Live heater terminals lie under a rod conveyor at each end of an oven, and bits of hot film drop on them. This part shields one end and also stops the heater tubes from jumping out of their open slots.

Datum: the tops of two chain tracks are z 0, x runs from the oven's middle and y from its centreline. The tracks start at y ±112. One 4.2 mm tapping screw per track, at x 390, y ±121, is available. The chains' inner edges run at y ±133.5, and the undersides of the rods pass at z 12.6. With its clips off, a rod slips out of the chains.

The tubes' ceramic ends, 18 in diameter, reach from x 305 to 318.5, at y −70, 0 and 70, with centres at z −25.4. The terminals extend from x 332 to 342. Tray walls stand at y ±107. The part sees about 300 °C and must come off for tube changes. Quantity: 800 a year.

One folded sheet can do both jobs: a flat lid over the terminals, with a lip in front that reaches down to the ceramic ends. I choose 1 mm stainless 430, laser cut and folded, and bare because of the heat.

The lid lies on both tracks. It is 258 mm wide, so it overlaps each track by 17 mm and stays 4.5 mm clear of the chains. It runs from x 311 to 400, past the terminals and the screws. Two 5 mm holes take the screws. Under the rods the lid can rise only 11.6 mm, and the lip hangs 15.5 mm below the tracks' tops, so the rods above the cover must come out first; undoing the screws then frees it.

The lip hangs at x 311, over the ceramic ends, and its edge is at z −15.5. The ceramic tops are at z −16.4, so a tube can rise only 0.9 mm and is never pinched. The lip is 208 mm long, to fit between the tray's walls.

The model, in CadQuery:

```python
"""Terminal cover."""

import cadquery as cq

SHEET = 1
CLEAR = 5
BOTH = (-1, 1)
TRACK_Y = 121
TRACK_SCREWS = (-390, -130, 130, 390)
TRAY_W = 216
FRAME_X = 320

lip, end = FRAME_X - 9, TRACK_SCREWS[-1]
depth = 16.5

# A flange: the sheet runs out to the lip and turns down; the inside radius is SHEET.
flange = (
    cq.Workplane("XZ")
    .moveTo(lip + 3 * SHEET, SHEET)
    .lineTo(lip + 2 * SHEET, SHEET)
    .tangentArcPoint((lip, -SHEET), relative=False)
    .lineTo(lip, SHEET - depth)
    .lineTo(lip + SHEET, SHEET - depth)
    .lineTo(lip + SHEET, -SHEET)
    .tangentArcPoint((lip + 2 * SHEET, 0), relative=False)
    .lineTo(lip + 3 * SHEET, 0)
    .close()
    .extrude((TRAY_W - 8) / 2, both=True)
)

cover = (
    cq.Workplane("XY")
    .box(end + 10 - lip - 3 * SHEET, 2 * TRACK_Y + 16, SHEET, centered=(False, True, False))
    .translate((lip + 3 * SHEET, 0, 0))
    .union(flange)
    .faces(">Z")
    .workplane(origin=(0, 0, 0))
    .pushPoints([(end, s * TRACK_Y) for s in BOTH])
    .hole(CLEAR)
)

result = cover
```
